Function: carry one drive wheel of a robot cleaner and turn it from a plastic gear. Two per robot, 200,000 a year.

All positions run along the axle from the motor's face.
- Two sintered bronze bushes, 6 mm bore: 3.2 to 7.2 and 16.2 to 20.2 mm. The outer one sits in a lid that is fitted after the axle.
- Gear hub between them, 7.35 to 16.05 mm, with a socket 6 mm across flats.
- Wheel hub from 23 mm outward, with a hexagonal socket 5 mm across flats and 12.1 mm deep. An M3 x 8 screw, its head seated at 37.2 mm, holds the wheel on.

The tyre's load acts at about 31 mm. At worst it is 32 N, the whole robot on one wheel. Peak torque is 0.5 N m, running speed 89 rpm. The axle must not wander endways.

Round journals, two hexagons and a shoulder in one small steel part suit cold heading: at 200,000 a year it forms them in seconds with hardly any waste. C10C steel flows well enough for it.

The journals are 5.94 mm, for 0.06 mm of play in the bushes. Between them a hexagon of 6 mm across flats drives the gear. Its corners stand out to 6.9 mm, so it can't pass either bush and also holds the axle endways, with 0.15 mm on each side.

The wheel's hexagon is 5 mm across flats. Its 5.8 mm corners pass through the outer bush when the lid goes on. It ends at 35 mm, 0.1 mm short of the socket's floor, so the screw pulls the wheel against the shoulder at 23 mm.

Stresses are low: 32 N x 10.8 mm at the bush's edge gives 17 MPa, 32 N x 8 mm at the root of the wheel's hexagon about 20 MPa, and 0.5 N m twists the solid hexagon at about 21 MPa. The M3 thread, 7 mm deep, leaves 1 mm of wall at the flats.

The part in CadQuery (millimetres):

```python
"""Axle."""

import math
import cadquery as cq

SHAFT_CHAMFER = 0.4
WHEEL_X = 118
ARM_X = 95
AXLE_D = 6
BUSH_L = 4
BUSH_AT = (3.2, 16.2)
GEAR_HEX = 6
WHEEL_HEX = 5
AXLE_END = 35


def level(z):
    return cq.Workplane("XY").workplane(offset=z)


COLLAR = (BUSH_AT[0] + BUSH_L + 0.15, BUSH_AT[1] - 0.15)
AXLE_START, AXLE_STEP, AXLE_JOURNAL, AXLE_THREAD = BUSH_AT[0] - 0.5, WHEEL_X - ARM_X, AXLE_D - 0.06, 7

axle = (
    level(AXLE_START)
    .circle(AXLE_JOURNAL / 2)
    .extrude(AXLE_STEP - AXLE_START)
    .edges("<Z")
    .chamfer(SHAFT_CHAMFER)
)
for flats, (z0, z1) in ((GEAR_HEX, COLLAR), (WHEEL_HEX, (AXLE_STEP, AXLE_END))):
    axle = axle.union(level(z0).polygon(6, flats / math.cos(math.pi / 6)).extrude(z1 - z0))

axle = axle.faces(">Z").workplane().hole(3, AXLE_THREAD)  # M3
axle = axle.faces(">Z").workplane().hole(2.5, AXLE_THREAD + 2)

result = axle
```
